- Stiffens the 3 mm steel top of a mowing deck, just ahead of an engine that stands on it.
- It has to go above the deck, because a belt runs below.
- Datum: the deck's upper face and its middle line. The face is flat to 274 mm on each side; beyond that it bends down.
- Room: 36 mm fore and aft, between the engine's flange and a generator's foot, and 34 mm high, below the engine's fins.
- The engine runs at 3,300 rpm, or 55 Hz. Its rocking on the deck should lie well above that.
- Wet grass, heat, constant vibration.
- Yearly need: 1,000.

Stiffness is the whole task, so I use the height that the fins leave. A 30 × 30 × 2 mm square tube of mild steel fits with 4 mm above it and 6 mm to share fore and aft.

Its second moment of area is about 27,000 mm⁴. A 100 mm wide strip of the 3 mm deck has 225 mm⁴, so the tube governs how the sheet bends across the machine. I expect the engine to rock at about 80 Hz once the deck is also stiffened behind it; a running test must confirm this.

A flat bar on edge, 30 mm high, would have to be 12 mm thick to be as stiff upright. It would weigh 1.7 times as much, and have less than a third of the tube's stiffness against twist, which the rocking also brings. The tube's flat underside lies on the deck and takes a weld along both edges.

It is sawn to 544 mm and ends 2 mm before the bends on each side. The ends stay open, so no vent is needed.

The model, in FreeCAD:

```python
"""Deck tube. Stiffens the deck from above, where the belt runs under it.

The origin is the middle of the tube; the deck's upper face lies at z = -15.
"""

import FreeCAD as App
import Part
from FreeCAD import Vector

PANEL_T = 3
THIN_T = 2
CROSS_R = 4
DECK_HALF = 280
DECK_TUBE_W = 30
DECK_TUBE_HALF = DECK_HALF - 2 * PANEL_T - 2
w = DECK_TUBE_W
half = DECK_TUBE_HALF


def rounded_bar(width, radius):
    """Square bar along y, centred on the origin, with its long edges rounded."""
    bar = Part.makeBox(width, 2 * half, width, Vector(-width / 2, -half, -width / 2))
    long_edges = [e for e in bar.Edges if e.Length > width + 1]
    return bar.makeFillet(radius, long_edges)


tube = rounded_bar(w, CROSS_R).cut(rounded_bar(w - 2 * THIN_T, CROSS_R - THIN_T))

result = tube
Part.show(result)
```
